Under a roller conveyor, a pusher runs on two 20 mm guide rods. This piece holds their far ends. Measured from the pusher's middle plane and the underside of the conveyor's bed, the rods lie 120 mm to either side and 93 mm down; their ends are tapped M8. The piece fixes to the inner face of the conveyor's side channel, a 3 mm web that starts at bed level and rises past the rollers. The rollers' undersides are 52 mm above bed level and pass right over this piece. A jammed carton at full air pressure loads each rod end with about 230 N up or down. The rods must be set parallel at assembly. The line builds 150 a year.

The load is light, so the fixings decide the shape. A flat plate, 370 × 191 mm, hangs from the channel's web and reaches 52 mm below the rods. Its top edge is 46 mm above bed level, 6 mm under the rollers.

Two M8 screws come through the web from outside, 30 mm above bed level and 129 mm either side of the middle. Nuts behind the plate would be hard to hold under the rollers, so the plate itself is tapped. That is why it is 8 mm thick: an M8 gets a full diameter of thread.

The rods are held by M8 screws in 9 mm holes. The half millimetre all round lets the pusher be run to the end and line up its own rods before they are tightened.

S235 plate is laser-cut, drilled and tapped in a jig, and powder coated.

CAD program (CadQuery, mm):

```python
"""Rod hanger.

It lies flat here: x runs along the conveyor, y is the height above the floor, and the face at z = 0 goes against the channel's web.
The pusher's middle plane is at x = 70.9, and bed level at y = 505.
"""

import cadquery as cq

CLEAR = {3: 3.4, 4: 4.5, 5: 5.5, 6: 6.6, 8: 9, 10: 11, 12: 13.5}
BED_Z = 505
CHAIN_PITCH = 9.525
FIRST_ROLLER = -272
ROLLER_PITCH = 9 * CHAIN_PITCH
COMB_TEETH = 8
PUSH_Z = 412
PUSH_ROD_Y = 120
HANGER = (370, 360, 5)
ROD_HANGER_T = 8

PUSH_Y = FIRST_ROLLER + COMB_TEETH * ROLLER_PITCH / 2


def both(size):
    return -size, size


(w, low, _), t = HANGER, ROD_HANGER_T
top = BED_Z + 46

hanger_bolts = [(y, BED_Z + 30) for y in both(w / 2 - 56)]
rod_ends = [(y, PUSH_Z) for y in both(PUSH_ROD_Y)]

result = (
    cq.Workplane("XY", origin=(PUSH_Y, 0, 0))
    .center(0, (low + top) / 2)
    .rect(w, top - low)
    .extrude(t)
    .edges("|Z")
    .fillet(8)
    .faces(">Z")
    .workplane(origin=(PUSH_Y, 0, 0))
    .pushPoints(hanger_bolts)
    .hole(8)
    .faces(">Z")
    .workplane(origin=(PUSH_Y, 0, 0))
    .pushPoints(rod_ends)
    .hole(CLEAR[8])
)
```
